Design the wheel body that carries the soft tyre of a robot vacuum. Measure from the tyre's middle plane, outward positive.

A TPE tyre, 66 mm in diameter and 19 mm wide, is moulded over the body afterwards; its tread grooves are 1.6 mm deep. The axle is knurled steel, 5 mm in diameter, and its inboard end lies at -7 mm.

On the outboard side sits the gearbox. Its face is at 10.3 mm, a bearing boss 11.4 mm across reaches in to 5.3 mm round the axle, and a 5 mm boss reaches in to 8 mm, 16 mm off the axis.

The wheel carries 19 N and passes 0.8 N m when it jams. It meets dust, hair and damp floors. Two go into each robot, so 120,000 a year.

Two bosses on the outboard side reach into the wheel, so the body is a cup open that way: a 2 mm web at the inboard face, a rim about 2 mm thick and a hub in the middle. The hub ends at 5.1 mm, 0.2 mm from the bearing boss. Six ribs, 1.6 mm thick, brace the web and stop at the middle plane, clear of both bosses.

It is moulded in ABS directly over the knurled axle, which saves a press operation. The jam torque shears the plastic round the knurl by only 320 N / 190 mm² = 1.7 MPa. The hub's closed end covers the axle with 2.5 mm.

The rim is 57 mm across, leaving 4.5 mm of tyre. A ring round the crown stops the tyre creeping sideways, and twelve cross keys on each side of it stop it turning. They stand about 1 mm high, so rubber remains between them and the grooves. The rim tapers both ways from its crown, where the mould parts.

The model, in CadQuery:

```python
"""Wheel."""

import cadquery as cq

DRAFT = 0.6
TRACK = 220.0
TYRE_W = 19.0
RIM_D = 57.0
AXLE_D = 5.0
AXLE_FROM = 103.0
AXLE_L = 33.0
RIM_KEYS = 12
CASE_IN = 120.3
BUSH_BOSS = 5.0


def spun(*profile):
    """A profile of (r, z) revolved about the upright."""
    return cq.Workplane("XZ").polyline(profile).close().revolve(360, (0, 0, 0), (0, 1, 0))


def make_axle():
    """The pointed end and shank that the wheel is moulded on; the knurls are not drawn"""
    r, point = AXLE_D / 2, 0.08 * AXLE_D
    return spun((0, 0), (r - point, 0), (r, 1.75 * point), (r, AXLE_L), (0, AXLE_L))


def wheel_body():
    """About its axle; +z points outboard."""
    r, half, hub = RIM_D / 2, TYRE_W / 2, CASE_IN - BUSH_BOSS - 0.2 - TRACK / 2
    body = spun(
        (0, -half), (r - 0.2, -half), (r, 0), (r - 0.2, half), (r - 2, half),
        (r - 2.3, 2 - half), (5.1, 2 - half), (4.9, hub), (0, hub),
    )
    spokes = (
        cq.Workplane("XY", origin=(0, 0, 1.5 - half))
        .polarArray((4.5 + r - 1.5) / 2, 0, 360, 6)
        .rect(r - 1.5 - 4.5, 1.6)
        .extrude(half - 1.5, taper=DRAFT)
    )
    # A ring and cross ribs key the tyre
    ring = spun((r - 1, -1), (r + 1, -0.7), (r + 1, 0.7), (r - 1, 1))
    keys = (
        cq.Workplane("XY")
        .polarArray(r - 0.05, 180 / RIM_KEYS, 360, RIM_KEYS)
        .rect(1.9, 1.6)
        .extrude(half - 2, taper=DRAFT)
    )
    return body.union(spokes).union(ring).union(keys).union(keys.mirror("XY"))


def axle_in_wheel():
    return make_axle().translate((0, 0, AXLE_FROM - TRACK / 2))


result = wheel_body().cut(axle_in_wheel())
```
